A servo motor's stator is a 60 mm pile of 0.5 mm steel sheets that also serves as the housing. Please design the plate that closes each end and centres the cast bell bolted against it.

Each bell has a spigot of 98.97 mm diameter, 2.5 mm long, which must not touch the sheets. Four M5 bolts pass at radius 54 mm, at 60, 120, 240 and 300°, and clamp with about 2.5 kN each. The plate follows the sheets' outline: a 121 mm circle cut to 117 mm across flats, with a flat 70 mm wide at 180°, and eight flutes of R9 centred on radius 65 mm at ±45, 75, 105 and 135°. The winding's insulator, up to 47.5 mm in radius, stands through the middle. The spigot must run true to the stator's bore, and earth current must pass from sheets to bell. We need 12,000 a year.

Low-carbon DC01 stamps cleanly, welds to the sheets and conducts to the bell through a bare face. The plate is blanked to the sheets' outline, so the motor's side runs on without a step.

It is 3 mm thick. The 2.5 mm spigot then ends 0.5 mm short of the sheets.

The 99 mm register clears the insulator by at least 1.9 mm all round. It is bored only after the stack is welded, on a mandrel in the stator's bore, because a hole pierced beforehand would carry the stacking error into the air gap. The outer face is cut in the same clamping, so both bells seat square. A 0.5 mm chamfer leads the spigot in.

The bolt holes are 5.5 mm. Toward the register they leave a web of 1.75 mm, and 1.25 mm at the chamfer. That is narrow, but the bolts press the plate flat and do not pull on this edge.

The part in OpenSCAD (millimetres):

```openscad
// Stack end plate. Closes the stack. Its top is faced and its register bored on the welded stack, from the stator's bore; they seat and centre the bell.

$fn = 192;

BODY_R = 60.5;
BODY_FLATS = 117;
PAD_WIDTH = 70;  // the wide flat at 180°
FLUTE_R = 9;
FLUTE_ANGLES = [45, 75, 105, 135, -45, -75, -105, -135];
OUTLINE_FILLET = 1.5;
BOLT_CIRCLE_R = 65;
REGISTER_R = 49.5;
TIE_R = 54;
TIE_ANGLES = [60, 120, 240, 300];
TIE_HOLE = 5.5;
END_PLATE_T = 3;
LEAD_IN = 0.5;
eps = 0.01;

function polar(radius, angle) = [radius * cos(angle), radius * sin(angle)];

// The fluted outline of the body, its inner and outer corners rounded.
module outline() {
    offset(r = -OUTLINE_FILLET)
        offset(r = 2 * OUTLINE_FILLET)
            offset(delta = -OUTLINE_FILLET)
                difference() {
                    intersection() {
                        union() {
                            circle(BODY_R);
                            translate([-BODY_FLATS, -PAD_WIDTH / 2])
                                square([BODY_FLATS, PAD_WIDTH]);
                        }
                        square(BODY_FLATS, center = true);
                    }
                    for (a = FLUTE_ANGLES)
                        translate(polar(BOLT_CIRCLE_R, a))
                            circle(FLUTE_R);
                }
}

// The register's bore, with a lead-in at the top.
module register() {
    rotate_extrude()
        polygon([
            [0, -eps],
            [REGISTER_R, -eps],
            [REGISTER_R, END_PLATE_T - LEAD_IN],
            [REGISTER_R + LEAD_IN, END_PLATE_T],
            [REGISTER_R + LEAD_IN, END_PLATE_T + eps],
            [0, END_PLATE_T + eps]
        ]);
}

difference() {
    linear_extrude(END_PLATE_T) outline();
    register();
    for (a = TIE_ANGLES)
        translate(polar(TIE_R, a))
            translate([0, 0, -eps])
                cylinder(r = TIE_HOLE / 2, h = END_PLATE_T + 2 * eps);
}
```
